Background: each motor of a quadcopter sits on a nylon mount, with its speed controller in a tub below. The tub needs a cover that carries the controller and takes its heat. Datum: the motor's axis, x outward along the arm.

- Tub opening: x = -21 to 33.5, 34 mm wide. The mount's flat underside is 39 mm wide and is recessed to suit the cover.
- M3 threads in the mount at (-24.7, 9) and (19, -1).
- Controller: 34 x 18 mm, 14 g, centred at (-2.5, -6.5), stuck on by thermal tape. It passes up to 21.4 A.
- Air enters from below, outboard of the controller, and leaves by a slot above.
- The cover comes off for each motor change and hangs on its leads meanwhile.
- Dry weather, propeller wash on the outside.
- 100 a year, at low cost.

Heat rules out nylon, so the cover is an aluminium sheet with the controller taped to its inner face and the propeller's wash on the outer one. A flat laser-cut blank is enough. I use 1 mm 5052, which can stay bare in the weather after tumbling.

It is 63 x 35 mm, which overlaps the tub by 0.5 mm on each side and stays inside the 39 mm underside. Toward the arm it narrows to 24 mm and runs on past the tub, to reach the screw at x = -24.7. The second screw stands just beyond the controller's end, and two are enough for so light a load. Fewer screws also make the motor change quicker.

Two slots of 22 x 3 mm, at x = 25 and 30, let air in. They lie clear of the controller, which ends at x = 14.5, so the metal that spreads its heat stays whole.

The part in CadQuery (millimetres):

```python
"""Controller cover."""

import cadquery as cq

TUB_FROM = -21
COVER_T, COVER_X, COVER_L, COVER_W = 1, 3, 63, 35
COVER_SCREWS = ((-24.7, 9), (19, -1))
M3_CLEAR = 3.4

COVER_HALF = ((COVER_X - COVER_L / 2, 12), (TUB_FROM, COVER_W / 2), (COVER_X + COVER_L / 2, COVER_W / 2))
COVER = [*((x, -y) for x, y in COVER_HALF), *COVER_HALF[::-1]]

cover = (
    cq.Workplane("XY")
    .polyline(COVER)
    .close()
    .extrude(COVER_T)
    .edges("|Z and (not <X)")
    .fillet(3)
    .edges("|Z and <X")
    .fillet(2)
    .faces(">Z")
    .workplane(origin=(0, 0, 0))
    .pushPoints(COVER_SCREWS)
    .hole(M3_CLEAR)
    .pushPoints([(25, 0), (30, 0)])
    .slot2D(22, 3, 90)
    .cutThruAll()
)

result = cover
```
